The lift linkage of a 600 kg warehouse robot turns on joint pins, eleven to a robot and 11,000 a year. Each passes through a steel fork 38.1 mm wide overall, with a 19 mm gap and 16 mm bores, and through an 18 mm long bronze bush between the cheeks. The worst joint carries 6.8 kN and swings about 55° each stroke. Only the bush may wear, so the pin must not turn in the fork. For this, one cheek has an M4 thread in its outer face, 13 mm from the pin's axis, for a screw with a 7 mm head. A fixed block stands 5.4 mm outside that face. Pins are fitted on the line with hand tools and must come out again for repair.

Hand fitting rules out a press fit, so the shank is 15.97 mm and slides through both cheeks. Something else must stop it turning: the 23 mm head has a 7.3 mm round notch in which the M4 screw's head stands. The pin's head is 3 mm thick, which fits under the fixed block.

At the far end a 12 mm groove takes a standard E-clip. It starts 38.9 mm from the head, 0.8 mm beyond the fork, so the clip doesn't bind on the cheek.

Shear is 6,800/(2 × 200) = 17 MPa. Bending between the cheeks' middles is 3,400 × (14.3 − 4.5) = 33 Nm, or 83 MPa. The material is 42CrMo4, turned, then hardened and ground, so that the bronze wears first. A 1 mm chamfer leads the pin in.

The part in build123d (millimetres):

```python
"""Pin. An f7 slip fit in both cheeks of its fork. A screw's head in its notch keeps it from turning, so that only the bush wears."""

from build123d import *

HANGING = (Align.CENTER, Align.CENTER, Align.MAX)
PIN_D = 16
PIN_HEAD = (23, 3)
CLIP_GROOVE = (12, 1.35)
KEEPER_R = 13
KEEPER_NOTCH = 7.3
FORK_W = 38.1


def turned(*profile):
    """A solid of revolution about z from points (diameter, z)."""
    with BuildPart() as part:
        with BuildSketch(Plane.XZ):
            Polygon(*[(d / 2, z) for d, z in profile], align=None)
        revolve(axis=Axis.Z)
    return part.part


RUNNING_D = PIN_D - 0.03
CLIP_END = 4  # from the groove's start to the pin's end


def pin_end(grip):
    """A pin's end with the groove for a DIN 6799 clip."""
    d, width = CLIP_GROOVE
    return [(RUNNING_D, grip), (d, grip), (d, grip + width), (RUNNING_D, grip + width), (RUNNING_D, grip + CLIP_END - 1), (RUNNING_D - 2, grip + CLIP_END), (0, grip + CLIP_END)]


PIN_GRIP = FORK_W + 0.8

d, height = PIN_HEAD
with BuildPart() as part:
    add(turned((0, -height), (d, -height), (d, 0), (RUNNING_D, 0), *pin_end(PIN_GRIP)))
    with Locations((KEEPER_R, 0)):
        Cylinder(KEEPER_NOTCH / 2, height, align=HANGING, mode=Mode.SUBTRACT)

result = part.part
```
